Inside the foot of a folding quadcopter, this part closes the release mechanism: it keeps four catches in their seats, backs their springs, limits the button and guides a 1.5 mm rod on the axis. All heights are from the ground. The catches lie on the diagonals, 3.2 mm wide, with 1 mm pivots 7.8 mm out and 5.9 mm up in lugs that end at 6.35 mm. Their springs, 2 mm across, stand 3.3 mm out on tails at 6.1 mm, need a seat at 11.2 mm and press with up to 0.9 N each. The button's flange, 9.6 mm across, must stop when its top reaches 5.5 mm. The button's stem, 3.5 mm across round the rod, then reaches 7.3 mm. Two pillars with screw holes end at 11.2 mm, 9 mm either side of the axis. Stowed propeller blades reach down to 8.1 mm on the diagonals, 5.6 to 7.9 mm out. As an arm swings out its blade dips, to 7.7 mm where it passes 9 mm out. The arms' slots run along the diagonals too, with 9.7 mm between their walls at this height. 100,000 a year, indoors.

The blades leave little height over the pivots but plenty near the axis, so the cover is a low cross with a drum in its middle. The cross is 1 mm thick with its underside at 6.45 mm, just above the lugs, and keeps the pivots from lifting out. It ends 0.65 mm under the stowed blades; as an arm swings out, about 0.25 mm is left over the ends of the cross.

The drum is 10.9 mm across and has its roof at 11.2 mm. Four long cones under the roof find the springs' upper ends as the cover is lowered, so nobody has to guide them by hand. Four ways, 3.8 mm wide, let the catches rock.

Two lugs reach down to 5.5 mm and stop the button. They stand in line with the screwed ears, so a hard press passes straight through the ears into their screws. A tube on the axis guides the rod in a 1.9 mm bore. One ABS moulding does all this, drawn along the axis without slides.

CAD program (CadQuery, mm):

```python
"""Latch cover. Holds the catches' pivots down, seats their springs, guides the rod and stops the button. Its cross drops between the slots' walls."""

import math
import cadquery as cq

STATIONS = (45, 135, 225, 315)  # rear right, rear left, front left, front right
DRAFT = 0.55
SLOPE = math.tan(math.radians(DRAFT))
SHUT_OFF = 3  # the lean of the rib's end under an ear, where one half of the mould shuts on the other
SHUT_SLOPE = math.tan(math.radians(SHUT_OFF))
EGG_R, EGG_H = 25, 64
EQUATOR = EGG_H / 2
WALL, PLATE = 0.9, 1
FLAT_Z = 2.4
FLOOR_Z = FLAT_Z + WALL
SLOT_HALF = 5.1
PILLAR_R, PILLAR_D, PILLAR_Z = 9, 3.5, 11.2  # the walls of neighbouring slots meet in a pillar, so that no stowed blade gets behind them
CLEAR = 1.6
FLANGE_H = 0.9
STROKE = 1.3
ROD_D = 1.5
ROD_PLAY = 0.4
STEM_TOP = 6
CATCH_HALF = 1.6
CATCH_SPRING_X = 3.3
FINDER = (1.4, 0.5, 1.8)
COVER_Z, COVER_L, COVER_W, DRUM_D, ROOF_Z = 6.45, 18, 9, 10.9, PILLAR_Z
EAR_H, EAR_RIB = 2, 1.2  # the cover's ears are screwed onto two pillars
WAY_Z = 10.2  # the catches' ways run up past their springs, which bow outward as the catches rock
LUG_X, LUG_W = (3.8, 5.2), 1.8  # the button's stops, beside the screws
SIDES = (1, -1)


def slot_half(z):
    return SLOT_HALF - SLOPE * abs(z - EQUATOR)


def pad(x0, x1, y0, y1, z0, z1, slopes=(SLOPE, SLOPE)):
    """A block that has these sizes at z0 and narrows toward z1, by the draft or by other slopes in x and y."""
    length, width, height = abs(x1 - x0), abs(y1 - y0), abs(z1 - z0)
    return (
        cq.Workplane("XY", origin=((x0 + x1) / 2, (y0 + y1) / 2, z0))
        .rect(length, width)
        .workplane(offset=z1 - z0)
        .rect(length - 2 * slopes[0] * height, width - 2 * slopes[1] * height)
        .loft(ruled=True)
    )


def boss(x, y, d, tip, root):
    """A drafted round that is d across at its tip."""
    height = abs(root - tip)
    cone = cq.Solid.makeCone(d / 2, d / 2 + SLOPE * height, height, cq.Vector(x, y, tip), cq.Vector(0, 0, root - tip))
    return cq.Workplane(obj=cone)


def turned(shape, angle):
    return shape.rotate((0, 0, 0), (0, 0, 1), angle)


def at_stations(shape):
    return [turned(shape, angle) for angle in STATIONS]


def slot():
    """An arm's slot from the seam to its foot."""
    past = EQUATOR + 1
    return (
        cq.Workplane("YZ")
        .polyline([(-SLOT_HALF - SLOPE, past), (SLOT_HALF + SLOPE, past), (slot_half(0), 0), (-slot_half(0), 0)])
        .close()
        .extrude(EGG_R + 1)
    )


def pillar(tip, root):
    """A round on the x axis, flush with the slots on both its sides."""
    post = boss(PILLAR_R, 0, PILLAR_D, tip, root)
    for room in at_stations(slot()):
        post = post.cut(room)
    return post


def catch_ways():
    return at_stations(pad(3.5, COVER_L, -CATCH_HALF - 0.3, CATCH_HALF + 0.3, COVER_Z - 1, WAY_Z))


def ear_relief():
    """Under an ear its rib stands clear of the pillar, and leans for the mould's shut-off."""
    return pad(PILLAR_R - PILLAR_D / 2 - 0.35, PILLAR_R, -EAR_RIB / 2, EAR_RIB / 2, PILLAR_Z, COVER_Z - 1, (-SHUT_SLOPE, -SHUT_SLOPE))


ear_top = PILLAR_Z + EAR_H
arm = cq.Workplane("XY", origin=(0, 0, COVER_Z)).rect(COVER_L, COVER_W).extrude(PLATE).edges("|Z").fillet(0.6)
cover = turned(arm, STATIONS[0]).union(turned(arm, STATIONS[1]))
cover = cover.union(boss(0, 0, DRUM_D, ROOF_Z + PLATE, COVER_Z))

for angle in (0, 180):
    cover = (
        cover.union(turned(pad(LUG_X[0], PILLAR_R - PILLAR_D / 2 - 0.25, -EAR_RIB / 2, EAR_RIB / 2, COVER_Z, ear_top), angle))
        .union(turned(pad(LUG_X[1], PILLAR_R, -EAR_RIB / 2 + 0.06, EAR_RIB / 2 - 0.06, PILLAR_Z, ear_top), angle))
        .union(turned(pillar(ear_top, PILLAR_Z), angle))
        .cut(turned(ear_relief(), angle))
    )

cover = cover.cut(boss(0, 0, DRUM_D - 2 * WALL, ROOF_Z, COVER_Z - 1))
for way in catch_ways():
    cover = cover.cut(way)
for side in SIDES:
    cover = cover.union(pad(side * LUG_X[0], side * LUG_X[1], -LUG_W / 2, LUG_W / 2, ROOF_Z, FLOOR_Z + FLANGE_H + STROKE))
cover = cover.union(boss(0, 0, ROD_D + ROD_PLAY + 2 * WALL, STEM_TOP + STROKE + 0.4, ROOF_Z))

finder = cq.Workplane(
    obj=cq.Solid.makeCone(FINDER[1] / 2, FINDER[0] / 2, FINDER[2], cq.Vector(CATCH_SPRING_X, 0, ROOF_Z - FINDER[2]))
)
for seat in at_stations(finder):
    cover = cover.union(seat)

cover = cover.cut(cq.Workplane("XY").circle((ROD_D + ROD_PLAY) / 2).extrude(3 * ROOF_Z))
cover = cover.cut(cq.Workplane("XY").pushPoints([(-PILLAR_R, 0), (PILLAR_R, 0)]).circle(CLEAR / 2).extrude(3 * ROOF_Z))

result = cover
```
